On each side of a walking exoskeleton, this arm joins the hip drive to a beam behind the pelvis and sets the hip width; 200 are needed a year, and one piece should serve both sides. Measured from the drive's mounting face (x outward), the hip axis (y forward) and a level 114 mm above that axis, the hip bar bolts to the inner side with four M6 screws at y = 8 and -38, z = ±11, while the beam's channel, 12.2 mm deep and 56.5 mm high, has its front wall at y = -144 and reaches 140 mm from the middle, which lies 176 mm inboard. A liner closes the channel's back up to 82.5 mm from the middle. The arm slides from 5 mm inward to 65 mm outward under two M8 clamp screws at 96 and 117 mm from the middle, passes on 130 N m about the hip axis, and carries wire clips, a torch bracket (M5 at y = 8 and 22) and a cover whose inside narrows to 49 mm high at y = 31.

The channel settles the section: 12 mm plate, 56 mm high, leaves 0.2 and 0.5 mm to slide. Rolled plate can come some tenths over its 12 mm and would then jam under the liner, so a tail thicker than 12.1 mm is milled down to that on its rear face. Laser-cut and bent once, it needs no joint at the corner. I take 5052-H32 because it bends to an inside radius of 25 mm, about twice its thickness, where 7075-T6 would crack.

One slot, 10 mm wide and 99 mm long, takes both clamp screws, and its ends stop them at either end of the travel. At the widest setting 51 mm of slot stands outside the beam, and this is the weakest place. If its two 23 × 12 mm strips took 130 N m only as a couple 33 mm apart, each would carry 3.9 kN and see about 182 MPa, under the typical yield of 193 MPa but over the 160 MPa that the plate is sure to reach. They also resist twisting, though. Even if they are free for 74 mm, back to the outer clamp screw, they take 81 N m in twist and only 49 N m as a couple. That makes 99 MPa of bending and 50 MPa of shear, about 130 MPa together, which holds if the plate is bought with a certified yield of at least 160 MPa.

The nose tapers to 34 mm high, since a square end at y = 30 would hit the cover. The outline is symmetrical about its middle height, and the rear clip has a hole above and below, so the arm turns over for the other side.

The part in CadQuery (millimetres):

```python
"""Pelvis arm."""

import cadquery as cq

LEG_X = 176  # from the middle to each drive's mounting face
WIDTH_TRAVEL = (-5, 65)
PELVIS_T = 12
PELVIS_H = 56
PELVIS_BEND = 25
PELVIS_Y = 144
PELVIS_NOSE = 30
PELVIS_TIP = -166
WIDTH_LOCK_X = (96, 117)

PELVIS_SCREWS = [(y, z) for y in (8, -38) for z in (-11, 11)]
PELVIS_BACK = -PELVIS_Y - PELVIS_T
TONGUE_SCREWS_Y, SIDE_CLIP_Y, REAR_CLIP_X, PELVIS_COVER_SCREWS_Y = (8, 22), -26, -31, (-66, -108)
# points (y, z) and diameter
PELVIS_ARM_HOLES = {
    "hip bar": (PELVIS_SCREWS, 6),
    "torch bracket": ([(y, 0) for y in TONGUE_SCREWS_Y], 5),
    "side clip": ([(SIDE_CLIP_Y, 0)], 4),
    "cover": ([(y, 0) for y in PELVIS_COVER_SCREWS_Y], 3.4),
}

slot = (WIDTH_LOCK_X[0] - WIDTH_TRAVEL[1] - LEG_X - 4, WIDTH_LOCK_X[1] - WIDTH_TRAVEL[0] - LEG_X + 4)

bend_y = -PELVIS_Y + PELVIS_BEND
arm = (
    cq.Workplane("XY")
    .moveTo(0, PELVIS_NOSE)
    .lineTo(0, bend_y)
    .tangentArcPoint((-PELVIS_BEND, -PELVIS_Y), relative=False)
    .lineTo(PELVIS_TIP, -PELVIS_Y)
    .lineTo(PELVIS_TIP, PELVIS_BACK)
    .lineTo(-PELVIS_BEND, PELVIS_BACK)
    .tangentArcPoint((PELVIS_T, bend_y), relative=False)
    .lineTo(PELVIS_T, PELVIS_NOSE)
    .close()
    .extrude(PELVIS_H / 2, both=True)
)

for z in (1, -1):
    nose = [
        (-20, z * PELVIS_H / 2),
        (PELVIS_NOSE, z * 17),
        (PELVIS_NOSE + 5, z * 17),
        (PELVIS_NOSE + 5, z * PELVIS_H),
        (-20, z * PELVIS_H),
    ]
    arm = arm.cut(cq.Workplane("YZ").polyline(nose).close().extrude(PELVIS_T))
arm = arm.edges("|X").edges(">Y").fillet(5)

# its ends stop the clamp screws
arm = arm.cut(
    cq.Workplane("XZ", origin=((slot[0] + slot[1]) / 2, -PELVIS_Y, 0))
    .rect(slot[1] - slot[0], 10)
    .extrude(PELVIS_T)
    .edges("|Y")
    .fillet(3.5)
)

for points, d in PELVIS_ARM_HOLES.values():
    arm = arm.cut(cq.Workplane("YZ").pushPoints(points).circle(d / 2).extrude(PELVIS_T))

# rear clip
arm = arm.cut(
    cq.Workplane("XZ", origin=(0, -PELVIS_Y, 0))
    .pushPoints([(REAR_CLIP_X, -7), (REAR_CLIP_X, 7)])
    .circle(4 / 2)
    .extrude(PELVIS_T)
)

result = arm
```
